Three identical contacts in a solar panel's junction box join cell ribbons, bypass diodes and output leads. They lie side by side at 22 mm pitch, in a box 70 mm wide inside, and are potted.

Positions are along each contact's centreline, from the box's middle:

- Two plastic bridges carry it, with 2 mm pegs at -13 and -2.5 mm.
- A 12 mm wide ribbon rises at +25 mm and folds back to +17 mm. It is soldered last.
- On the outer two, a 2.6 mm lead core is welded from -25 to -17 mm.
- Diodes, 9.1 mm in diameter and length, lie midway between contacts at +7 mm, their axes 3 mm below the contacts' top face. Their 1.3 mm legs stand 18 mm apart and are soldered first.

Current is 5.9 A, with 12 V between neighbours. A conducting diode sheds about 6 A x 0.45 V = 2.7 W, which must spread into the potting. The panel sees -40 to +85 °C. 60,000 a year.

This contact is a conductor and a heat spreader, so it is stamped flat from 0.76 mm copper and tinned for the solder.

The largest area is a plate 18 x 26 mm, which passes the diodes' heat to the potting. It leaves 4 mm between neighbours. Two 2.25 mm holes drop over the pegs, and the lead core has 8 mm of plate beyond them.

At the diodes the width falls to 10 mm, so their bodies fit between contacts with about 1.4 mm to spare at each end. Two 1.5 mm holes, 2 mm either side of the centreline, suit the 18 mm leg spacing. The outer contacts use only one, but a single part then serves all three places.

A neck 3 mm wide and 5 mm long leads to a 12 x 6.5 mm tongue for the ribbon. It slows the soldering iron's heat on its way to the finished diode joints and the plastic pegs. At 5.9 A it carries 5.9 / (3 x 0.76) = 2.6 A/mm².

CAD program (CadQuery, mm):

```python
"""Terminal."""

import cadquery as cq

RIBBON_W = 12
POLE_PITCH, TERMINAL_T, TERMINAL_R = 22, 0.76, 0.7
TERMINAL = [(18, -25, 1), (10, 1, 12), (3, 12, 17), (RIBBON_W, 17, 23.5)]  # width, from, to: cooling plate, diode seat, neck, tongue
PEG_Y = (-13, -2.5)
PEG_HOLE = 2.25
DIODE_Y = 7
DIODE_SPAN = 18
DIODE_HOLE = 1.5
DIODE_HOLES = [(side * (POLE_PITCH - DIODE_SPAN) / 2, DIODE_Y) for side in (-1, 1)]


def terminal_outline():
    """The plate spreads the diodes' heat into the potting; the neck keeps the soldering iron's heat on the tongue."""
    right = [(width / 2, y) for width, start, end in TERMINAL for y in (start, end)]
    left = [(-x, y) for x, y in reversed(right)]
    return cq.Workplane("XY").polyline(right + left).close()


result = (
    terminal_outline()
    .extrude(TERMINAL_T)
    .edges("|Z")
    .fillet(TERMINAL_R)
    .faces(">Z")
    .workplane(origin=(0, 0, 0))
    .pushPoints([(0, y) for y in PEG_Y])
    .hole(PEG_HOLE)
    .pushPoints(DIODE_HOLES)
    .hole(DIODE_HOLE)
)
```
